Between the rear plane of a dry cabinet's chamber and its back sheet lies a gap 23.8 mm deep, which must be closed at floor level and again 1,606 mm higher; a nitrogen duct stands between these two places and needs both its ends shut. The part fits between two lips on the back wall, 532 mm apart; behind them the gap is 553.6 mm wide. One design should serve at both levels, 1,000 a year. The lower one lies against the floor's 58.8 mm rear skirt, while the upper one carries a 20 g humidity sensor, 104 × 16 mm, on two points 92 mm apart, centred 23 mm above the duct's end; pressure stays under 2 mbar.

A plain angle closes the gap with one leg and gives a mounting face with the other. There is hardly any load, so 1.2 mm DC01 is enough. It is laser cut, folded once, and powder coated after welding.

The 23.8 mm leg reaches the back sheet and shuts the end of the duct, but for a slit of about 0.5 mm along the duct's 1 mm front, where the bend is round. Sealant must close that slit. The other leg is 32 mm long because of the sensor, whose case covers the leg from 15 to 31 mm. Two 2.7 mm holes, 92 mm apart and 23 mm up, take 3.5 mm tapping screws.

At 531.6 mm, the angle leaves 0.2 mm at each end between the back wall's lips, a gap that sealant fills. Behind the lips it stops 11 mm short of the back wall's sides, which leaves a pocket 11 × 22.6 mm at each end. After coating, these pockets must be plugged with closed-cell foam and sealed over, or the gap is not closed. Turned over, the same piece serves at the floor. Its long leg then lies against the floor's skirt, which covers the two unused holes.

The model, in FreeCAD:

```python
"""Back ledge, placed as the upper one: Y runs up from the duct's end, Z back from the chamber's rear plane."""

import math

import FreeCAD as App
import Part
from FreeCAD import Vector

DEPTH = 690
INNER_W = 556
INNER_D = 640
SKIN = 1.2
TRIM = 25
LIP = 12
REAR_Y = TRIM + INNER_D
LEDGE_Z = 1775
LEDGE_H = 22
DUCT_D = DEPTH - REAR_Y - SKIN
SENSOR_Z, SENSOR_PITCH = 1798, 92


def angle(w, h, t, length):
    """Angle of sheet along X, centred on X = 0; the inside bend radius is one thickness."""
    x = -length / 2
    c = 2 * t  # centre of the bend, in Y and Z
    inner = c - t * math.sqrt(0.5)
    outer = c - 2 * t * math.sqrt(0.5)
    section = Part.Wire([
        Part.makeLine(Vector(x, 0, h), Vector(x, 0, c)),
        Part.Arc(Vector(x, 0, c), Vector(x, outer, outer), Vector(x, c, 0)).toShape(),
        Part.makeLine(Vector(x, c, 0), Vector(x, w, 0)),
        Part.makeLine(Vector(x, w, 0), Vector(x, w, t)),
        Part.makeLine(Vector(x, w, t), Vector(x, c, t)),
        Part.Arc(Vector(x, c, t), Vector(x, inner, inner), Vector(x, t, c)).toShape(),
        Part.makeLine(Vector(x, t, c), Vector(x, t, h)),
        Part.makeLine(Vector(x, t, h), Vector(x, 0, h)),
    ])
    return Part.Face(section).extrude(Vector(length, 0, 0))


part = angle(LEDGE_H + 10, DUCT_D, SKIN, INNER_W - 2 * LIP - 0.4)
for x in (-SENSOR_PITCH / 2, SENSOR_PITCH / 2):
    part = part.cut(Part.makeCylinder(1.35, SKIN + 2, Vector(x, SENSOR_Z - LEDGE_Z, -1)))

result = part
Part.show(result)
```
